Under the sliding shutter of a helmet's top vent, something must close the gap to the shell and hold the shutter by friction wherever the rider leaves it, in damp and dust. It is glued to a flat seat about 30 mm across, beyond which the shell curves gently away; from the seat's centre (x rearward, in mm), an 8 mm air hole lies at (-10.5, 0). The shutter's flat underside runs 1.25 mm above the seat. Its front edge follows the line x = -7.5 - 0.32y when open and moves 6 mm forward to shut, while its rear edge is at x = 13 when open. Both edges are bevelled underneath, 0.5 mm in and 0.5 mm up, so the flat ends that much short of them. Each helmet has a left and a right vent, mirror images of each other, so 80,000 are needed a year.

Friction and a seal over a 1.25 mm gap call for something soft that springs back, so I use 1.5 mm felt, squeezed by 0.25 mm. It is cut on a steel-rule die. As it is flat, the same piece turned over fits the other side.

The shutter moves only 6 mm, too little to uncover and cover the whole 8 mm hole. The felt therefore narrows the passage to 4.5 mm, with its centre 0.5 mm rearward of the air hole's, at (-10, 0). The shutter's flat covers it with about 0.6 mm to spare when shut, and clears it by as much when open. A 5.5 mm hole centred on the air hole would be too wide to shut: with the bevel, the flat ends 2.35 mm ahead of that centre, measured square to the edge, and would leave a sliver of up to 0.4 mm uncovered. The piece is a parallelogram 29.5 mm long and 15 mm wide with the shutter's lean. It reaches from x = -16.5 to 13 on the centre line, so the shutter rests on it at both ends of its stroke. Corners of 3 mm radius make it less likely to lift.

The part in CadQuery (millimetres):

```python
"""Scoop felt."""

import math
import cadquery as cq

THUMB = (14, 21)
THUMB_AT = 6
SKEW = 18
SCOOP_SHUT = 6
AIR_AT = (-10.5, 0)
FELT_T = 1.5
FELT_HOLE = 4.5
FELT_HOLE_AT = (AIR_AT[0] + 0.5, AIR_AT[1])  # midway between the flat's front edge open and shut, near enough


def skewed(length, width, x=0.0, skew=SKEW):
    """A parallelogram that leans as the shutter's edges do."""
    return [(x + a * length / 2 - b * width / 2 * math.tan(math.radians(skew)), b * width / 2) for a, b in ((-1, -1), (1, -1), (1, 1), (-1, 1))]


FELT = skewed(THUMB[0] + 2 * SCOOP_SHUT + 3.5, THUMB[1] - 6, THUMB_AT - SCOOP_SHUT - 1.75)

felt = (
    cq.Workplane("XY")
    .polyline(FELT)
    .close()
    .extrude(FELT_T)
    .edges("|Z")
    .fillet(3)
    .faces(">Z")
    .workplane(origin=(*FELT_HOLE_AT, 0))
    .hole(FELT_HOLE)
)

result = felt
```
